- Cylinder tube of a pulling hydraulic strut that balances a robot arm.
- Datum: the rear end face. A 70 mm piston, 46 mm long, runs with its rear face between 26 and 239 mm. Its seal lies 18 to 26 mm ahead of that face.
- Both ends take a male M76 × 2 thread, 24 mm long: a plain bottom at the rear, the rod's head at the front.
- The head's O-ring sits at the front mouth and needs a 77.8 mm bore, 4 mm long.
- Oil fills the front side: 180 bar working, 250 bar at most. The rear side breathes through a filter with an M10 × 1 thread, pointing down.
- Two gas vessels alongside leave 130 mm between them.
- 400 a year.

Seamless S355 tube is close to the finished shape, so I thread it at both ends on the lathe and hone the bore to 70 mm. The outside is 95 mm, well inside the 130 mm gap.

The wall is thinnest at the O-ring's mouth, 77.8 mm inside. At 250 bar the hoop stress there is 25 × (47.5² + 38.9²) / (47.5² − 38.9²) = 127 MPa, about a third of yield.

With 360 mm of length, the piston's front stops at 285 mm and the head's thread ends at 336 mm, so they never meet. At the rear only 2 mm separates piston and bottom.

Behind each thread a relief and a 5 mm cone lead the piston seal into the bore without cutting it. The breathing hole sits 29 mm from the rear face, where that cone begins. The seal never comes nearer than 44 mm, so it does not cross the hole's edge. The outside is painted.

The model, in FreeCAD:

```python
"""Barrel."""

import FreeCAD as App
import Part
from FreeCAD import Vector

LEAD_IN = 1
O_GROOVE_W = 4
O_GROOVE_H = 2.4
BARREL_BORE, BARREL_OUTER, BARREL_WIDTH = 70, 95, 360
BARREL_THREAD = 76
BARREL_THREAD_L = 24
BREATHER_M, BREATHER_PITCH, BREATHER_THREAD, BREATHER_Z = 10, 1, 7, 29  # under the barrel, behind the piston
ENTRY_CONE = (1.5, 5)


def turned(profile):
    """Revolves (radius, height) points about the Z axis."""
    points = [Vector(r, 0, z) for r, z in profile]
    face = Part.Face(Part.makePolygon(points + points[:1]))
    return face.revolve(Vector(0, 0, 0), Vector(0, 0, 1), 360)


def drill(shape, mouth, direction, *sizes):
    """Cuts coaxial (diameter, depth) holes, starting 2 mm outside the mouth."""
    start = mouth - direction * 2
    tools = [Part.makeCylinder(d / 2, depth + 2, start, direction) for d, depth in sizes]
    return shape.cut(tools[0].fuse(tools[1:]).removeSplitter())


BARREL_SEAL_R = BARREL_THREAD / 2 - 1.5 + O_GROOVE_H
BARREL_MOUTH = [(BARREL_SEAL_R + 0.5, 0), (BARREL_SEAL_R, LEAD_IN), (BARREL_SEAL_R, O_GROOVE_W)]
BARREL_ENTRY = [(BARREL_BORE / 2 + ENTRY_CONE[0], BARREL_THREAD_L + 5), (BARREL_BORE / 2, BARREL_THREAD_L + 5 + ENTRY_CONE[1])]

r1, t, length = BARREL_OUTER / 2, BARREL_THREAD / 2, BARREL_WIDTH
end = [*BARREL_MOUTH, (t, BARREL_MOUTH[-1][1]), (t, BARREL_THREAD_L), (t + 0.5, BARREL_THREAD_L), (t + 0.5, BARREL_THREAD_L + 5), *BARREL_ENTRY]
barrel = turned([(r1, 0), *end, *((r, length - z) for r, z in end[::-1]), (r1, length)])

# the idle side breathes
barrel = drill(
    barrel,
    Vector(-r1, 0, BREATHER_Z),
    Vector(1, 0, 0),
    (BREATHER_M - BREATHER_PITCH, 14),
    (BREATHER_M, BREATHER_THREAD + 1),
)

result = barrel
Part.show(result)
```
